- Feeds vacuum, up to 85 kPa below atmosphere, into the end of a turning hollow shaft, and stands on the table as the foot of the arm.
- Datum: shaft axis, table at z 0.
- Shaft tip: 6 mm diameter, end at z 4.9. Its bought seal is 6 x 12 x 3 mm, between z 5.5 and 8.5.
- Arm underside at z 3: M2.5 threads at x -33 and 18, y ±36; holes for 3 mm dowels at x -7.5, y ±36.
- Above turns a pulley, 54 mm across, underside at z 7.7, with a 25 mm opening; in that, a nut at z 9.2.
- Behind the pulley, |y| under 15 is free up to z 16.
- The supply comes from -x at y 0, z 10.5, in an M5 fitting. A cover plate ends at x -41.4.
- The seal must meet the shaft centred.
- 200 a year.

Air has to pass under the pulley, where there are only 7.7 mm above the table. I mill the block from 6061 and drill the passage in three straight lines. The M5 port enters a riser behind the pulley, a 2.5 mm hole drops from it, and a 3.3 mm gallery runs at z 3.1 into a sump under the shaft. Set screws plug the two open drill ends, in thread sealant, because the bare threads would leak.

The bar over the gallery stops at z 6.5, 1.2 mm under the pulley. The 18 mm boss round the seal may rise to z 8.5, because it stands in the pulley's opening, 0.7 mm below the nut.

A 3 mm plate spreads the foot and fills the height from table to arm. Its screws are countersunk so that it stands flat. Two dowels pressed into it centre the seal on the shaft. Dowel holes and seal seat are cut in one holding, which keeps them true to each other.

The part in FreeCAD (millimetres):

```python
"""Port block. Carries the rotary seal, leads the vacuum under the pulley, and is the foot of the arm."""

import math

import FreeCAD as App
import Part
from FreeCAD import Vector

TAP_DRILL = {2: 1.6, 2.5: 2.05, 3: 2.5, 4: 3.3, 5: 4.2}
CLEAR = {2: 2.4, 2.5: 2.9, 3: 3.4, 4: 4.5}
CSK = {2: 4.6, 2.5: 5.7}
LEAD_IN = 0.3
ARM_Z = 3
PORT_X, PORT_HALF_W, PORT_NOSE_X, PORT_BAR_W, PORT_BAR_Z = -41, 41, 35, 14, 6.5
RISER_X, RISER_Z, PORT_BOSS_D, PORT_BOSS_Z = -29, 15.5, 18, 8.5
SEAL_D, SEAL_W, SUMP_D, SUMP_Z = 12, 3, 9, 1.4
GALLERY_Z, GALLERY_L, PORT_Z, PORT_DEPTH, LINK_X = 3.1, 38, 10.5, 8.5, -33.5
PORT_SCREWS = [(x, s * 36) for x in (-33, 18) for s in (-1, 1)]
PORT_DOWELS = [(-7.5, s * 36) for s in (-1, 1)]
PLUG_THREAD, PORT_THREAD = 5.2, 5
DOWEL_D = 3
PX = Vector(1, 0, 0)
PZ = Vector(0, 0, 1)
NZ = Vector(0, 0, -1)


def level(points, z):
    return [(x, y, z) for x, y in points]


def drill(shape, points, way, d, depth, sink=0):
    """Holes from points along way; sink is the diameter of a 90 degree countersink."""
    for p in points:
        shape = shape.cut(Part.makeCylinder(d / 2, depth, Vector(*p), way))
        if sink:
            shape = shape.cut(Part.makeCone(sink / 2, d / 2, (sink - d) / 2, Vector(*p), way))
    return shape


def ream(shape, points, way, d, depth):
    return drill(shape, points, way, d, depth, d + 2 * LEAD_IN)


def tap(shape, points, way, m, depth):
    return drill(shape, points, way, m, depth)


def patch(x0, x1, y0, y1):
    corners = [(x0, y0), (x1, y0), (x1, y1), (x0, y1), (x0, y0)]
    return Part.Face(Part.makePolygon([Vector(x, y, 0) for x, y in corners]))


def rise(face, z0, z1):
    return face.translated(Vector(0, 0, z0)).extrude(Vector(0, 0, z1 - z0))


def port_plate():
    plate = rise(patch(PORT_X, PORT_NOSE_X, -PORT_HALF_W, PORT_HALF_W), 0, ARM_Z)
    return plate.makeFillet(5, [e for e in plate.Edges if e.BoundBox.ZLength > ARM_Z / 2])


def port_bar():
    r, w, f = PORT_BOSS_D / 2, PORT_BAR_W / 2, 6.5
    # each fillet touches the side of the bar and the round of the boss
    centre = Vector(-math.sqrt((r + f) ** 2 - (w + f) ** 2), w + f, 0)
    on_bar = Vector(centre.x, w, 0)
    on_boss = centre * (r / (r + f))
    middle = centre + (on_bar + on_boss - centre * 2).normalize() * f
    end = Vector(PORT_X, w, 0)

    def other(p):
        return Vector(p.x, -p.y, 0)

    curves = [
        Part.LineSegment(end, other(end)),
        Part.LineSegment(other(end), other(on_bar)),
        Part.Arc(other(on_bar), other(middle), other(on_boss)),
        Part.Arc(other(on_boss), Vector(r, 0, 0), on_boss),
        Part.Arc(on_boss, middle, on_bar),
        Part.LineSegment(on_bar, end),
    ]
    return Part.Face(Part.Wire([c.toShape() for c in curves]))


block = port_plate()
block = block.fuse(rise(port_bar(), ARM_Z, PORT_BAR_Z))
block = block.fuse(rise(patch(PORT_X, RISER_X, -PORT_BAR_W / 2, PORT_BAR_W / 2), PORT_BAR_Z, RISER_Z))
block = block.fuse(Part.makeCylinder(PORT_BOSS_D / 2, PORT_BOSS_Z)).removeSplitter()
block = ream(block, [(0, 0, PORT_BOSS_Z)], NZ, SEAL_D, SEAL_W)
block = drill(block, [(0, 0, PORT_BOSS_Z)], NZ, SUMP_D, PORT_BOSS_Z - SUMP_Z)
block = drill(block, [(PORT_X, 0, GALLERY_Z)], PX, TAP_DRILL[4], GALLERY_L)
block = tap(block, [(PORT_X, 0, GALLERY_Z)], PX, 4, PLUG_THREAD)
block = drill(block, [(PORT_X, 0, PORT_Z)], PX, TAP_DRILL[5], PORT_DEPTH)
block = tap(block, [(PORT_X, 0, PORT_Z)], PX, 5, PORT_THREAD)
block = drill(block, [(LINK_X, 0, RISER_Z)], NZ, TAP_DRILL[3], RISER_Z - GALLERY_Z)
block = tap(block, [(LINK_X, 0, RISER_Z)], NZ, 3, 4)
block = drill(block, level(PORT_SCREWS, 0), PZ, CLEAR[2.5], ARM_Z, CSK[2.5])
block = ream(block, level(PORT_DOWELS, ARM_Z), NZ, DOWEL_D - 0.02, ARM_Z)

result = block.removeSplitter()
Part.show(result)
```
